We need a part that clamps the top of a rubber flap to the front of a floor sweeper's brush chamber. The flap is 146 mm long and 2 mm thick.

Take the midpoint between its two screws as datum. The screws are M4 with 7.6 mm button heads, 48 mm to each side, and go into threads behind the flap. The flap's top edge is 8 mm above the screw line. Its slits end 14 mm below that line, and the rubber must stay free to bend there. A deck lies 10 mm above the line, and there is 75 mm of room to each side.

Litter strikes the flap at 0.7 m/s, with dust and grit all round. Hands reach the part when flaps are changed. We need 1,200 a year.

The strip has to spread two screws' grip over 146 mm of soft rubber, so it runs the flap's full length. It is 16 mm high: 8 mm up to the flap's top edge and 8 mm down. That leaves 6 mm of free rubber above the slits, and just over 4 mm of steel above and below each screw head.

Stainless 304, 1.5 mm thick, stands the grit without a coating that would wear off. The flat outline is laser cut, with 4.5 mm holes for the M4 screws and corners of 2 mm radius. Tumbling then breaks the cut edges by 0.3 mm, so that they cut neither the rubber nor a hand.

The strip is symmetrical and fits either way round.

The model, in CadQuery:

```python
"""Flap strip."""

import cadquery as cq

THIN = 1.5
SIDE_X = 227
LIP_SCREWS_X = (-190, -65, 65, 190)
FLAP_L = 146
FLAP_HOLES = (-48, 48)
CLEARANCE = {3: 3.4, 4: 4.5, 5: 5.5, 6: 6.6, 8: 8.4}


def clamped_strip(above, below, t, length=2 * SIDE_X - 6, holes=LIP_SCREWS_X):
    """A strip along one of the chamber's edges, with its screw holes at y = 0."""
    return (
        cq.Workplane("XY")
        .center(0, (above - below) / 2)
        .rect(length, above + below)
        .extrude(t)
        .edges("|Z")
        .fillet(2)
        .cut(
            cq.Workplane("XY")
            .pushPoints([(x, 0) for x in holes])
            .circle(CLEARANCE[4] / 2)
            .extrude(t)
        )
    )


def make_flap_strip():
    return clamped_strip(8, 8, THIN, FLAP_L, FLAP_HOLES)


result = make_flap_strip()
```
